An air clamp pulls itself along its own piston rod, so the rod's end has to be held still. The rod lies 84 mm above a steel table, ends in a flat face with an M10 thread, and pushes or pulls with up to 750 N; the table reaches 17 mm beyond that face. This anchor point is welded to the table, and 300 a year are needed.

A flat post of S235 stands on the table, 56 mm wide, 115 mm high and 15 mm thick, with the rod's face against its inner side. An 11 mm hole at 84 mm takes the M10 screw.

At the weld the rod's force makes 750 x 84 = 63 Nm. The 3 mm bevels at its corners leave the foot 50 mm wide, so the section's modulus is 50 x 15² / 6 = 1875 mm³ and the stress is 34 MPa. The post gives by about 0.05 mm at the rod.

The screw's head is sunk flush in a counterbore 17 mm wide and 10 mm deep, with 5 mm of steel left under it. That, more than strength, asks for 15 mm, which leaves only 2 mm of table outside. A fillet there would have a throat of 1.4 mm, and steel this thick needs at least 3 mm. So the outer edge of the foot has a 5 mm bevel at 45°, milled in the same setup as the counterbore, which the weld fills flush with a throat of 5 mm. Taken about the post's inner side, the 63 Nm pull at this weld with 63,000 / 12.5 = 5 kN, which is 20 MPa on its 5 x 50 mm. The inner side takes a common fillet.

It is laser-cut, counterbored and bevelled, tumbled, and painted after welding.

The part in CadQuery (millimetres):

```python
"""Upright. It lies on the side that meets the rod: y runs up from the table, and z out toward the screw's head."""

import cadquery as cq

GUIDE_H = 28
RAIL_SEAT = (24, 1)
ROD_Z = 57
UPRIGHT = (56, 115, 15)
FOOT_BEVEL = 5  # at 45 degrees on the foot's outer edge; the weld fills it flush
JAW_Z = GUIDE_H - RAIL_SEAT[1]


def foot_bevelled(body, size, t):
    """Takes off the foot's outer edge, to make room for the weld."""
    wedge = (
        cq.Workplane("YZ")
        .polyline([(-1, t - size - 1), (size + 1, t + 1), (-1, t + 1)])
        .close()
        .extrude(UPRIGHT[0], both=True)
    )
    return body.cut(wedge)


upright = (
    cq.Workplane("XY")
    .box(*UPRIGHT, centered=(True, False, False))
    .edges("|Z")
    .chamfer(3)
    .faces(">Z")
    .workplane(origin=(0, JAW_Z + ROD_Z, UPRIGHT[2]))
    .cboreHole(11, 17, 10)
)

result = foot_bevelled(upright, FOOT_BEVEL, UPRIGHT[2])
```
